A robot's computer and radio sit on a 3 mm aluminium tray inside a sealed tub with no fan. Two identical parts, one at each end of the tray and turned half round to each other, carry it and lead its heat into the tub.

- Each stands on a 3 mm shelf. The tray's underside is 30 mm above the shelf's top.
- Up to 16 W passes through one part, with a drop of no more than 2 K in it.
- Lengthwise, M4 screws come from above and below at −95, +12 and +95 mm. The shelf has dowel holes at ±75 mm. All five shelf holes must end up covered.
- Nuts and screw tips hang 3 mm below the tray, up to 8 mm wide. At one end they are at −57, −3 and +41.5 mm, at the other at −60 mm.
- Across the shelf there are 32 mm, from a weld seam to a motor driver.
- The tray weighs 2.3 kg loaded and sees 7 g.
- 200 a year.

Heat wants a short, thick, solid path, and flat bar gives it with little machining. The part is a 216 mm length sawn from 20 × 30 mm 6061 bar, standing on its 20 mm side. Through 216 × 20 mm of section and 30 mm of height, 16 W costs about 0.7 K.

Three notches, 4 mm deep across the top, clear the hanging nuts and tips by 1 mm. Two are 12 mm wide. The third is 15 mm, because it serves the nut at −57 mm at one end of the tray and the one at −60 mm at the other. One part number therefore fits both ends.

The M4 threads are blind, 8.5 mm deep from each face, so no hole leads through the bar. With a sealing bed under it, the bar closes the shelf's holes. Two 4 mm dowels pressed into the underside place it while that bed is wet. Tumbling takes off the burrs, and the bar stays uncoated.

The part in FreeCAD (millimetres):

```python
"""Tray rail."""

from math import radians, tan

import FreeCAD as App
import Part
from FreeCAD import Vector

PLATE = 3
CORE = {3: 2.5, 4: 3.3, 5: 4.2, 6: 5, 8: 6.8}
PITCH = {3: 0.5, 4: 0.7, 5: 0.8, 6: 1, 8: 1.25}
RAIL = (216, 20, 30)
RAIL_Y = 160
RAIL_SCREWS = [(x, 0) for x in (-95, 12, 95)]
RAIL_TAP = 8.5
RAIL_NOTCH = (12, 4)
RAIL_DOWEL = (4, 12)
RAIL_DOWELS = [(-75, 0), (75, 0)]
RAIL_DOWEL_SEAT = (RAIL_DOWEL[0] - 0.02, RAIL_DOWEL[1] - PLATE + 1)
UNITS = {"Computer": ((-57, 75), (96, 130, 48), [(x, y) for x in (-36, 36) for y in (-70, 70)]),
         "Radio": ((60, 114), (84, 62, 26), [(0, -36), (0, 36)]),
         "Ethernet switch": ((60, 36), (84, 46, 26), [(0, -28), (0, 28)]),
         "Converter": ((-57, -120), (70, 56, 28), [(-40, 0), (40, 0)]),
         "Contactor": ((82, -120), (40, 40, 50), [(0, -25), (0, 25)]),
         "Safety relay": ((41.5, -126), (37, 64, 45), [(0, -37), (0, 37)]),
         "Fuse block": ((7, -116), (28, 46, 30), [(0, -28), (0, 28)]),
         "Charge diode": ((-30, -160), (44, 18, 20), [(-27, 0), (27, 0)])}


def shifted(middle, points):
    return [(middle[0] + x, middle[1] + y) for x, y in points]


UNIT_SCREWS = [p for middle, _, ears in UNITS.values() for p in shifted(middle, ears)]
RAIL_NOTCHES = [x if y < 0 else -x for x, y in UNIT_SCREWS if abs(abs(y) - RAIL_Y) <= RAIL[1] / 2]  # for the clinch nuts under either end of the tray


def drilled(d, depth):
    """The room that a drill leaves, down from z = 0, with its point."""
    point = d / 2 / tan(radians(59))
    tip = Part.makeCone(0.01, d / 2, point, Vector(0, 0, -depth - point))
    return Part.makeCylinder(d / 2, depth, Vector(0, 0, -depth)).fuse(tip)


def tapped(d, depth):
    """A blind tapped hole, down from z = 0."""
    thread = Part.makeCylinder(d / 2, depth, Vector(0, 0, -depth))
    return drilled(CORE[d], depth + 3 * PITCH[d]).fuse(thread).removeSplitter()


part = Part.makeBox(*RAIL, Vector(-RAIL[0] / 2, -RAIL[1] / 2, 0))
for x in RAIL_NOTCHES:
    corner = Vector(x - RAIL_NOTCH[0] / 2, -RAIL[1] / 2, RAIL[2] - RAIL_NOTCH[1])
    part = part.cut(Part.makeBox(RAIL_NOTCH[0], RAIL[1], RAIL_NOTCH[1], corner))

top = App.Placement(Vector(0, 0, RAIL[2]), App.Rotation())
underside = App.Placement(Vector(0, 0, 0), App.Rotation(Vector(1, 0, 0), 180))
for side in (top, underside):
    for x, y in RAIL_SCREWS:
        place = side * App.Placement(Vector(x, y, 0), App.Rotation())
        part = part.cut(tapped(4, RAIL_TAP).transformed(place.toMatrix()))
for x, y in RAIL_DOWELS:
    place = underside * App.Placement(Vector(x, y, 0), App.Rotation())
    part = part.cut(drilled(*RAIL_DOWEL_SEAT).transformed(place.toMatrix()))

result = part.removeSplitter()
Part.show(result)
```
